This shell encloses a rotor motor at the end of a quadcopter's arm, outdoors in dust at -10 to 40 °C. Heights are from the tube's axis, distances from the motor's. The 12 mm tube starts 23 mm out. A loose clamp block, 14 x 20 mm, sits over it, centred 30 out with its top at +7.1, and must stay in place while it is screwed from below. The 33.5 mm motor bell spans 0 to +15 and spins at up to 16,000 rpm; 2.2 mm leads pass beneath it toward the tube at -3.5. The motor's metal seat, top at -6.5, has three 2.4 mm holes at radius 16.5, at 60, 180 and 300° from the tube, for M2 screws from below that pull up to 150 N. A trim ring with a 47 mm foot and a 38.4 mm spigot, 2 deep, sits on top at +8.5. A separate cover closes the underside at -17.5. We need 200 a year.

A lead that touches the bell is cut through, so the shell has to do more than cover. I give it a thin roof over the leads, 1.2 mm below the bell, which turns up into a wall between the motor and the neck.

A barrel of 52 mm leaves a flat top for the ring's 47 mm foot inside a 2.5 mm rounded edge. The neck narrows to 22 mm and ends in a 12.8 mm hole for the tube. Under its top, low cheeks form a pocket with 0.25 mm play, which holds the clamp block while the tube slides in. Walls are 1.1 mm, and the cheeks 1.

Three lugs, 4.4 mm thick, stand on the seat and take brass inserts from below. The inserts are 3 mm across and the seat's holes 2.4, so a screw pulls its insert against metal and not out of the nylon.

Guard, cheeks and lugs inside one thin shell suit powder printing in PA12. It is printed top down and painted.

The model, in CadQuery:

```python
"""Rear pod. z runs up the motor's axis, with its zero 96 below the tube's axis; x runs from the motor toward the tube."""

import math
import cadquery as cq

FIT, WIDE_FIT, LEAD_IN = 0.25, 0.4, 0.3  # play a side between printed pieces, and where several tolerances add up; chamfer on bores and spigots
ARM_Z = 96
TUBE_D = 12
TUBE_START = 23


def polar(radius, *angles):
    return [(radius * math.cos(math.radians(a)), radius * math.sin(math.radians(a))) for a in angles]


POD_TOP, POD_BOTTOM, POD_WALL, NECK_HALF, NECK_CREASE, NECK_LIP_Z = 104.5, 78.5, 1.1, 11, 55, 88.5
NECK_CORNER = 5
REAR_POD = (26, 2.5, 2.8, 42)
POD_KNEE, POD_TAPER = POD_BOTTOM + 2.5, 0.8
POD_SCREW_R = 16.5
POD_SCREWS = polar(POD_SCREW_R, 60, 180, 300)
BEZEL_SPIGOT = 38.4
BEZEL_DEPTH = 2
GUARD, GUARD_HALF = [(13.6, 93.9), (17.6, 93.9), (19.2, 95.2), (19.2, POD_TOP), (18.2, POD_TOP), (18.2, 95.5), (17.4, 94.8), (13.6, 94.8)], 7  # x, z of the roof over the motor's leads
SEAT_AXIS = 9
SEAT_T = 2.5
SEAT_Z = ARM_Z - SEAT_AXIS
CAP_SIZE = (14, 20)
CAP_CORNER = 1
CAP_AXIS = 7.1
CAP_X = TUBE_START + CAP_SIZE[0] / 2
MOTOR_Z = SEAT_Z + SEAT_T


def lead_in(mouth, inward, d):
    """The chamfer at the mouth of a bore that runs inward from the mouth."""
    return cq.Workplane(obj=cq.Solid.makeCone(d / 2 + LEAD_IN, d / 2, LEAD_IN, cq.Vector(*mouth), cq.Vector(*inward)))


def block(x0, x1, y0, y1, z0, z1):
    return (
        cq.Workplane("XY")
        .box(abs(x1 - x0), abs(y1 - y0), abs(z1 - z0))
        .translate(((x0 + x1) / 2, (y0 + y1) / 2, (z0 + z1) / 2))
    )


def pod_plan(z, radius, neck, inset):
    """The pod's outline at a height, drawn in by inset."""
    (x, y), = polar(radius, NECK_CREASE)
    slope = math.atan2(y - NECK_HALF, neck - x)
    trim = NECK_CORNER * math.tan((math.pi / 2 - slope) / 2)  # what the rounding takes off each side of a corner
    corner_x, corner_y = neck - trim * math.cos(slope), NECK_HALF + trim * math.sin(slope)
    plan = (
        cq.Workplane("XY", origin=(0, 0, z))
        .moveTo(x, y)
        .threePointArc((-radius, 0), (x, -y))
        .lineTo(corner_x, -corner_y)
        .tangentArcPoint((neck, trim - NECK_HALF), relative=False)
        .lineTo(neck, NECK_HALF - trim)
        .tangentArcPoint((corner_x, corner_y), relative=False)
        .close()
        .val()
    )
    return plan.offset2D(-inset, "intersection")[0] if inset else plan


def pod_body(radius, edge, tuck, neck, inset=0):
    rows = ((POD_BOTTOM - 1, tuck), (POD_KNEE, POD_TAPER), (POD_TOP - inset, 0))
    body = cq.Solid.makeLoft([pod_plan(z, radius - less, neck, inset) for z, less in rows], True)
    return cq.Workplane(obj=body).clean().faces(">Z").edges().fillet(edge - inset)


size = REAR_POD
radius, _, _, neck = size

# lugs that the motor seat is screwed to
lugs = (
    cq.Workplane("XY", origin=(0, 0, MOTOR_Z))
    .polarArray(1.25 * POD_SCREW_R, 60, 360, 3)
    .slot2D(0.5 * POD_SCREW_R + 6, 6)
    .extrude(4.4)
)
room = pod_body(*size, POD_WALL).cut(lugs)

# A guard shuts the motor's leads off from the bell, and two cheeks hold the seat's cap in place until it is screwed
room = room.cut(cq.Workplane("XZ").polyline(GUARD).close().extrude(GUARD_HALF, both=True))
room = room.cut(block(GUARD[4][0], GUARD[3][0], -radius, radius, GUARD[5][1], POD_TOP))
for hand in (1, -1):
    room = room.cut(
        block(
            TUBE_START - FIT - 1, CAP_X + CAP_SIZE[0] / 2 + FIT + 1,
            hand * (CAP_SIZE[1] / 2 - 2), hand * (CAP_SIZE[1] / 2 + FIT + 1),
            ARM_Z + CAP_AXIS - 2, POD_TOP,
        )
    )
cap_room = (
    cq.Workplane("XY", origin=(CAP_X, 0, ARM_Z))
    .rect(CAP_SIZE[0] + 2 * FIT, CAP_SIZE[1] + 2 * FIT)
    .extrude(POD_TOP - POD_WALL - ARM_Z)
    .edges("|Z")
    .fillet(CAP_CORNER)
)
room = room.union(cap_room)

# All that lies below the pod's underside, which rises along the neck to the tube
under_pod = (
    cq.Workplane("XZ")
    .polyline([(-30, 60), (neck + 1, 60), (neck + 1, NECK_LIP_Z + 0.8), (36, 81), (23, POD_BOTTOM), (-30, POD_BOTTOM)])
    .close()
    .extrude(40, both=True)
)

bezel_d = BEZEL_SPIGOT + 2 * FIT
bezel_bore = (
    cq.Workplane("XY", origin=(0, 0, POD_TOP - BEZEL_DEPTH - FIT))
    .circle(bezel_d / 2)
    .extrude(BEZEL_DEPTH + FIT)
)
tube_d = TUBE_D + 2 * WIDE_FIT
tube_bore = cq.Workplane("YZ", origin=(neck - 4, 0, ARM_Z)).circle(tube_d / 2).extrude(5)
screw_holes = cq.Workplane("XY", origin=(0, 0, MOTOR_Z)).pushPoints(POD_SCREWS).circle(3 / 2).extrude(5)

pod = (
    pod_body(*size)
    .cut(room)
    .cut(under_pod)
    .cut(bezel_bore)
    .cut(lead_in((0, 0, POD_TOP), (0, 0, -1), bezel_d))
    .cut(tube_bore)
    .cut(lead_in((neck, 0, ARM_Z), (-1, 0, 0), tube_d))
    .cut(screw_holes)
)

result = pod
```
